Twelve gas needles hang from bars in the lid of a sample concentrator. Each needs a mount that lets a user take it off without tools for cleaning and always gives it back the same aim, within about 2 degrees. We use 2,400 a year.

The needle is a 316 tube of 2 mm, bent near its tip, which ends 38 mm below the bar. Its upper end stands 4 mm up in a 2.2 mm port in the bar's flat underside, through an O-ring of 2 x 1 mm. The ring lies in a recess 4.5 mm wide and 0.8 mm deep, which the mount has to close. The flat is 10 mm wide. It runs from 7 mm on one side of the port to 19 mm on the other, where the bar has an M4 thread 12 mm from the port.

Nitrogen may reach 5 bar. Solvent vapour is always present.

Two points fix an aim: the needle's own stub in its port, and a thumb screw in the thread 12 mm away. So the mount is a flat tab, 23 x 10 x 3 mm, with a hole for each. It is 316 like the needle, laser cut from plate, and the holes are drilled in a jig.

The needle's hole is 2.05 mm, a close gap for brazing, and 3 mm of plate holds one and a half diameters of tube. The screw's hole is 4.5 mm. Play of 0.1 mm at the stub and 0.25 mm at the screw turns the tab by 0.35 / 12, or 1.7 degrees at most.

At 5 bar the gas can push over the whole 4.5 mm recess with 8 N, and the O-ring, squeezed by 0.2 mm, adds some 10 N. Over 12 mm these 18 N make only 26 MPa in the tab, at the screw's hole; 316 yields at about 200 MPa. Corners of 3 mm radius are kind to fingers and wipes.

The model, in OpenSCAD:

```openscad
// Needle hub. The needle is brazed through it in a jig. Its stub in the bar and the thumb screw beside it give every needle the same aim.

$fn = 96;

CLEAR_4 = 4.5;
HUB_X = [-18, 5];
HUB_W = 10;
HUB_T = 3;
HUB_BORE = 2.05;
HUB_SCREW_X = -12;
HUB_R = 3;
eps = 0.01;

module holes(places, d, depth = 4)
    for (p = places)
        translate([p[0], p[1], -depth])
            cylinder(d = d, h = depth + eps);

// A block between two values on each axis, with its upright edges rounded.
module rounded_box(x, y, z, r)
    translate([0, 0, z[0]])
        linear_extrude(z[1] - z[0])
            offset(r = r) offset(delta = -r)
                translate([x[0], y[0]])
                    square([x[1] - x[0], y[1] - y[0]]);

difference() {
    rounded_box(HUB_X, [-HUB_W / 2, HUB_W / 2], [-HUB_T, 0], HUB_R);
    holes([[0, 0]], HUB_BORE);
    holes([[HUB_SCREW_X, 0]], CLEAR_4);
}
```
